Students must see a robot's state from any side of its wrist. Lamps on a round board at the wrist's end give the light; this part spreads it and carries the board.

Stack, from the wrist outward:
- Wrist rim: Ø97, four M3 threads on Ø82, with 2 mm foam to be squeezed to 1.2 mm.
- Board: Ø90 x 1.6, with Ø3.2 holes on the same circle. Connectors hang below it within Ø70.
- Button cap: Ø96.4, sealed by foam on this part's outer edge. Round spacers of Ø6 stand between board and cap at the screws.

One set of M3 screws passes through the whole stack. The glowing band should be at least 8 mm high and even, without bright dots. IP54, and knocks from workpieces. 2,000 a year.

The part is both lamp cover and structure, so it is moulded in diffusing polycarbonate, which is tough and scatters the lamps' dots into a band.

Its section is an L. The upright wall is 13 mm high and under 3 mm thick, and forms the glowing band. The foot is a ledge 2.4 mm thick that reaches in to Ø74, so the board rests on it all round and the connectors hang through.

The board sets the wall's height. It is opaque and its top stands 4 mm above the foot, so the lamps shine straight on only the upper 9 mm of the wall; the rest gets only stray light and is dimmer. A 10 mm wall would have 6 mm of direct light, 2 mm short of an even 8 mm. At 12 mm it would have just 8, and a board 10% over its thickness would take 0.16 mm of that.

The cap's designer is asked to suit this height: spacers 9 mm long, M3x25 screws, which reach 7.1 mm into the wrist's 8 mm of thread, and 3 mm more on the cap's locating pin and the buttons' feet than a 10 mm wall needs.

- Inside the wall the diameter is at least 91.2 mm above the 0.5 mm fillet at its foot, which leaves the Ø90 board 0.6 mm of play all round. At the fillet the board's lower edge has 0.1 mm; the screws keep it from riding up by more than a few hundredths.
- The ledge has four Ø3.4 holes. Screw force goes through spacer, board and ledge, and does not load the wall.
- Under each hole a Ø6.2 collar 1.2 mm long passes the foam and stops on the wrist, which sets the squeeze.
- The wall's top is 2.3 mm wide and carries the cap's foam.
- Both sides of the wall taper toward the top, so the mould opens in one straight pull.

The part in CadQuery (millimetres):

```python
"""Light ring. A translucent band; the button board lies on its ledge."""

import math
import cadquery as cq

WRIST_CAP_R = 48.5
GASKET_GAP = 1.2
STOP_D = 6.2
LIGHT_RING = 13  # the lamps light what stands above the board's top at 4: 9, where 8 is needed
CLEARANCE = {2: 2.4, 2.5: 2.9, 3: 3.4, 4: 4.5, 5: 5.5, 6: 6.6, 8: 9, 10: 11}


def polar(r, angle):
    return r * math.cos(math.radians(angle)), r * math.sin(math.radians(angle))


WRIST_SCREWS = [polar(41, a) for a in (45, 135, 225, 315)]


def gasket_stops(screws):
    """Collars that pass through a gasket, so that the screws clamp solid and squeeze its foam by 0.8."""
    return cq.Workplane("XY").pushPoints(screws).circle(STOP_D / 2).extrude(-GASKET_GAP)


BUTTON_BOARD_Z = 2.4

r = WRIST_CAP_R
band = (
    cq.Workplane("XZ")
    .polyline([
        (r - 11.5, 0),
        (r, 0),
        (r - 0.3, LIGHT_RING),
        (r - 2.6, LIGHT_RING),
        (r - 2.9, BUTTON_BOARD_Z),
        (r - 11.3, BUTTON_BOARD_Z),
    ])
    .close()
    .revolve(360, (0, 0, 0), (0, 1, 0))
    .edges(cq.selectors.RadiusNthSelector(2))  # the ledge's outer corner
    .fillet(0.5)
)

screw_holes = (
    cq.Workplane("XY", origin=(0, 0, -GASKET_GAP - 1))
    .pushPoints(WRIST_SCREWS)
    .circle(CLEARANCE[3] / 2)
    .extrude(GASKET_GAP + BUTTON_BOARD_Z + 2)
)

result = band.union(gasket_stops(WRIST_SCREWS)).cut(screw_holes)
```
